On the back of a toy quadcopter a sensor head of less than 6 g must stand clear of the shell, and this piece joins the two. With the head's axis and the shell's flat seat as datum (x to the tail, z up), the seat is a shallow recess from x −15.15 to 17.45 and y ±13.15 with 8.5 mm corners, with 1.9 mm screw holes at x −11.8 and 12.6 for 1.7 mm screws from below that reach z 4.0. The head's flat underside lies at z 7.4; its two 1.7 mm screws come up from inside this piece at (4.6, 4.6) and (−4.6, −4.6), and a lead with an 8.9 × 2.7 mm plug passes down at (4, −4), turned 45°. Yearly need is 200,000, for indoor and dry outdoor use.

The head's screws and its plug both have to be reached from below, so the pedestal is an open-bottomed shell. ABS with 1.1 mm walls is ample for so light a head, and the shape leaves a two-part mould without slides.

The foot is 32.3 × 26 mm and drops into the shell's recess with 0.15 mm all round, which locates it. Its flanks lean 4° to a shoulder 5.4 mm up. From there a 20 mm neck rises to z 7.4 and carries the head.

Two 3.8 mm bosses hang inside at the shell's screw holes. Their blind pilots are 4.4 mm deep, and the screws enter 4 mm of that; less the 0.3 mm lead-in and the screw's 1.4 mm point, they bite with about 2.3 mm of full thread. By itself, the boss at x −11.8 would stand only 0.13 mm off the end wall at the seat and run into it 1.5 mm up, which would leave the mould a feather edge of steel that would soon break. So a web 3.4 mm wide joins the two from the seat up, and the steel beside it is about 1 mm thick. The neck's roof has two 1.9 mm clearance holes for the head's screws and a 9.8 × 3.6 mm slot, which gives the plug 0.45 mm on every side.

The part in FreeCAD (millimetres):

```python
"""Turret pedestal, about the head's axis. The shell's seat, z 0 in the brief, lies at z 44.6 here."""

import math
import FreeCAD as App
import Part
from FreeCAD import Vector

DRAFT, RIB_DRAFT = 1.0, 0.6
PILOT = 1.35
CLEAR = 1.9
BOSS_D = 3.8
TURRET_WALL = 1.1
TURRET_SEAT = 44.6
PEDESTAL_X, PEDESTAL_HALF, PEDESTAL_R, PEDESTAL_TOP = (-15, 17.3), 13, 8.5, 50
NECK_D = 20
HEAD_BOTTOM = 52
PEDESTAL_SCREWS = [(-11.8, 0), (12.6, 0)]
PEDESTAL_WEB = 3.4  # a little narrower than the boss, so that its sides run into it
HEAD_SCREWS = [(4.6, 4.6), (-4.6, -4.6)]
TURRET_LEAD = App.Placement(Vector(4, -4, 0), App.Rotation(Vector(0, 0, 1), 45))
TURRET_SLOT = (9.8, 3.6)  # the lead's plug of 8.9 x 2.7 passes


def lean(height, draft=DRAFT):
    return abs(height) * math.tan(math.radians(draft))


def cone(at, d, z0, z1, draft=DRAFT):
    base = Vector(*at, z0)
    if not draft:
        return Part.makeCylinder(d / 2, z1 - z0, base)
    return Part.makeCone(d / 2, d / 2 - lean(z1 - z0, draft), z1 - z0, base)


def frame(xs, ys, z, r=0, by=0):
    """A rectangle with corners of radius r, moved inward."""
    x0, x1 = xs[0] + by, xs[1] - by
    y0, y1 = ys[0] + by, ys[1] - by
    if not r:
        return Part.makePolygon([Vector(x, y, z) for x, y in [(x0, y0), (x1, y0), (x1, y1), (x0, y1), (x0, y0)]])
    r -= by
    k = r * (1 - math.sqrt(0.5))
    # Start, middle and end of each corner's arc
    corners = [
        [(x1 - r, y0), (x1 - k, y0 + k), (x1, y0 + r)],
        [(x1, y1 - r), (x1 - k, y1 - k), (x1 - r, y1)],
        [(x0 + r, y1), (x0 + k, y1 - k), (x0, y1 - r)],
        [(x0, y0 + r), (x0 + k, y0 + k), (x0 + r, y0)],
    ]
    arcs = [[Vector(x, y, z) for x, y in corner] for corner in corners]
    edges = []
    for i, arc in enumerate(arcs):
        edges.append(Part.LineSegment(arcs[i - 1][2], arc[0]).toShape())
        edges.append(Part.Arc(*arc).toShape())
    return Part.Wire(edges)


def slab(xs, ys, z0, z1, r=0, draft=DRAFT):
    return Part.makeLoft([frame(xs, ys, z0, r), frame(xs, ys, z1, r, lean(z1 - z0, draft))], True, True)


def block(xs, ys, z0, z1, r=0):
    return Part.Face(frame(xs, ys, z0, r)).extrude(Vector(0, 0, z1 - z0))


def span(size, middle=0):
    return middle - size / 2, middle + size / 2


def grown(limits, by):
    return limits[0] - by, limits[1] + by


def pilot(at, d, mouth, end):
    """A blind hole for a self-tapping screw, with its lead-in."""
    r = d / 2 + 0.02
    lead_in = Part.makeCone(r + 0.2, r, 0.3, Vector(*at, mouth))
    hole = Part.makeCone(r, r - lean(end - mouth, RIB_DRAFT), end - mouth - 0.3, Vector(*at, mouth + 0.3))
    return lead_in.fuse(hole)


def lead_slot(z0, z1):
    """The way of the turret's lead and plug."""
    return block(*map(span, TURRET_SLOT), z0, z1, 0.8).transformed(TURRET_LEAD.toMatrix())


def pedestal_skin(wall=0.0):
    top = PEDESTAL_TOP - wall
    skin = slab(grown(PEDESTAL_X, -wall), grown(span(2 * PEDESTAL_HALF), -wall), TURRET_SEAT - bool(wall), top, PEDESTAL_R - wall, 4)
    skin = skin.makeFillet(1.5 - wall, [e for e in skin.Edges if e.CenterOfMass.z > top - 0.01])
    neck = cone((0, 0), NECK_D - 2 * wall, top, HEAD_BOTTOM - wall, 2)
    return skin.fuse(neck).removeSplitter()


pedestal = pedestal_skin().cut(pedestal_skin(TURRET_WALL))

# Bosses and holes
middle_skin = pedestal_skin(TURRET_WALL / 2)
for at in PEDESTAL_SCREWS:
    boss = cone(at, BOSS_D, TURRET_SEAT, PEDESTAL_TOP, -DRAFT)
    pedestal = pedestal.fuse(middle_skin.common(boss)).removeSplitter()

# A web fills the gap between the first boss and the end wall, too thin for the mould's steel
web = slab((PEDESTAL_X[0], PEDESTAL_SCREWS[0][0]), span(PEDESTAL_WEB), TURRET_SEAT, PEDESTAL_TOP, draft=-DRAFT)
pedestal = pedestal.fuse(middle_skin.common(web)).removeSplitter()

for at in PEDESTAL_SCREWS:
    pedestal = pedestal.cut(pilot(at, PILOT, TURRET_SEAT, PEDESTAL_TOP - 1))
pedestal = pedestal.cut(lead_slot(PEDESTAL_TOP, HEAD_BOTTOM))
for at in HEAD_SCREWS:
    pedestal = pedestal.cut(cone(at, CLEAR, PEDESTAL_TOP, HEAD_BOTTOM, 0))

result = pedestal.removeSplitter()
Part.show(result)
```
